This is the inboard half of a track's driving wheel on a small robot. The datum is the outboard face of its tooth ring, plus being outboard.
- Track: pitch 7.7 mm, hinge knuckles 3.2 mm across. The teeth run in a window from -2.8 to +0.6 mm and guide the track sideways.
- The outboard half has 20 teeth in step with these. Its 14 mm tube meets this half at +8.3 mm, with two opposite ribs 1.4 mm wide that reach a radius of 8.6 mm. A gate mark up to 0.5 mm high stands on its end, at a radius of 5.5 mm.
- A metal hexagon, 12 mm across flats, drives from +1.3 to +6.3 mm.
- A 2.5 mm screw on the axis clamps everything.
- The track's guide horns pass at a radius of 17.2 mm, from +0.6 to +2.4 mm.
- 0.23 N m in a jam; 40,000 a year.

Twenty teeth at 7.7 mm give a 49.2 mm pitch circle. The seats have a radius of 1.8 mm for the 1.6 mm knuckles. The ring is 2.2 mm thick, which leaves 0.6 mm each side in the window, and the teeth thin by 0.7 mm a side toward their tips to lead the links on.

From the ring a cone closes to a 2 mm floor. It starts at a radius of 16.5 mm, inside the horns' path. In the bowl behind it stands a boss with three lugs and a hexagon socket, 12.2 mm across and 5 mm deep. ABS is enough there, as 0.23 N m presses on the flats at under 3 MPa.

An outboard collar with a 14.3 mm bore centres the other half, and its two slots take the ribs. Two pockets, 0.6 mm deep, clear the gate mark whichever way round the halves meet. Everything draws along the axle, so the mould needs no slides.

The part in CadQuery (millimetres):

```python
"""Inner sprocket."""

from math import cos, hypot, pi, radians, sin, tan
import cadquery as cq

DRAFT = 1
PITCH = 7.7
TEETH, TIP_R, TOOTH_THICK = 20, 27, 2.2
PITCH_R = PITCH / 2 / sin(pi / TEETH)
SEAT_R, FLANK_ANGLE, TOOTH_ROUND = 1.8, 24, 0.8
TAPER_R, TOOTH_TAPER = 24.3, 0.7  # from this radius to its tip a tooth thins by so much on each side
INNER_RING_X = 69.7
HUB_TUBE_R = 7
HUB_FLOOR = 2
HUB_HOLE = 2.7
JOINT_X = 78  # where the halves meet
GATE_R, GATE_POCKET, GATE_SINK = 5.5, 2.8, 0.6  # the gate on the outer hub's end, and the room for its vestige in the inner half
RIB_WIDTH = 1.4
COLLAR_R = 9
COLLAR_HEIGHT = 3
BOWL_R, BOWL_FLOOR_R, BOSS_R, BOSS_X, LUGS = 15, 11.5, 8.75, 71, 3
COUPLING_HEX = 12
HEX_PLAY = 0.1


def outline(points, plane="XZ"):
    """A closed polygon on a plane; on XZ it is the half section of a round piece."""
    return cq.Workplane(plane).polyline(points).close()


def polar(r, angle):
    return r * cos(radians(angle)), r * sin(radians(angle))


def tooth_ring(bore_r):
    """A tooth stands on +X. The knuckles of the track lie in the round seats, and the tapered tips steer each link on to the ring."""
    reach = 2 * (TIP_R - PITCH_R)
    touch = polar(SEAT_R, 90 + FLANK_ANGLE)
    mouth = (touch[0] + reach, touch[1] + reach * tan(radians(FLANK_ANGLE)))
    gap = (
        cq.Workplane("XY")
        .moveTo(*touch)
        .threePointArc((-SEAT_R, 0), (touch[0], -touch[1]))
        .lineTo(mouth[0], -mouth[1])
        .lineTo(*mouth)
        .close()
        .extrude(-TOOTH_THICK)
        .val()
    )
    gaps = (
        cq.Workplane("XY")
        .polarArray(PITCH_R, 180 / TEETH, 360, TEETH)
        .eachpoint(lambda loc: gap.moved(loc))
    )
    past_r = TIP_R + 0.5
    thinned = TOOTH_TAPER * (past_r - TAPER_R) / (TIP_R - TAPER_R)
    band = outline([(bore_r, 0), (TAPER_R, 0), (past_r, -thinned), (past_r, thinned - TOOTH_THICK), (TAPER_R, -TOOTH_THICK),
                    (bore_r, -TOOTH_THICK)]).revolve(360, (0, 0, 0), (0, 1, 0))
    return (
        cq.Workplane("XY")
        .circle(TIP_R)
        .extrude(-TOOTH_THICK)
        .rotate((0, 0, 0), (0, 0, 1), 180 / TEETH)  # keeps the seam of the disc in a gap
        .cut(gaps)
        .edges("|Z")
        .filter(lambda e: hypot(e.Center().x, e.Center().y) > TIP_R - 0.01)
        .fillet(TOOTH_ROUND)
        .intersect(band)
    )


def level(z):
    return cq.Workplane("XY", origin=(0, 0, z))


top, boss = JOINT_X - INNER_RING_X, BOSS_X - INNER_RING_X
floor, pilot = top - HUB_FLOOR, HUB_TUBE_R + 0.15
bowl = outline([(HUB_HOLE / 2, floor), (BOWL_FLOOR_R, floor), (BOWL_R, -TOOTH_THICK),
                (BOWL_R + 1.5, -TOOTH_THICK), (BOWL_R + 1.5, 0), (BOWL_FLOOR_R + 1.3, top), (COLLAR_R, top),
                (COLLAR_R, top + COLLAR_HEIGHT), (pilot + 0.4, top + COLLAR_HEIGHT), (pilot, top + COLLAR_HEIGHT - 0.4),
                (pilot, top), (HUB_HOLE / 2, top)]).revolve(360, (0, 0, 0), (0, 1, 0))

# slots for the ribs
slots = level(top).rect(RIB_WIDTH + 0.25, 2 * COLLAR_R + 1).extrude(COLLAR_HEIGHT)

# pockets for the outer half's gate, whichever way round it goes in
pockets = level(top).pushPoints([(GATE_R, 0), (-GATE_R, 0)]).circle(GATE_POCKET / 2).extrude(-GATE_SINK, taper=10)

hub = level(floor).circle(BOSS_R).extrude(boss - floor, taper=DRAFT)
lugs = level(floor).polarArray(BOSS_R, 90, 360, LUGS).rect(2.6, 2.4).extrude(boss - floor, taper=DRAFT)

# socket for a 12 mm hexagon coupling
corner_r = (COUPLING_HEX / 2 + HEX_PLAY) / cos(pi / 6)
socket = (
    level(boss)
    .polyline([polar(corner_r, 60 * i) for i in range(6)])
    .close()
    .extrude(floor - boss, taper=DRAFT)
)

result = (
    tooth_ring(BOWL_R + 1)
    .union(bowl)
    .cut(slots)
    .cut(pockets)
    .union(hub)
    .union(lugs)
    .cut(socket)
)
```
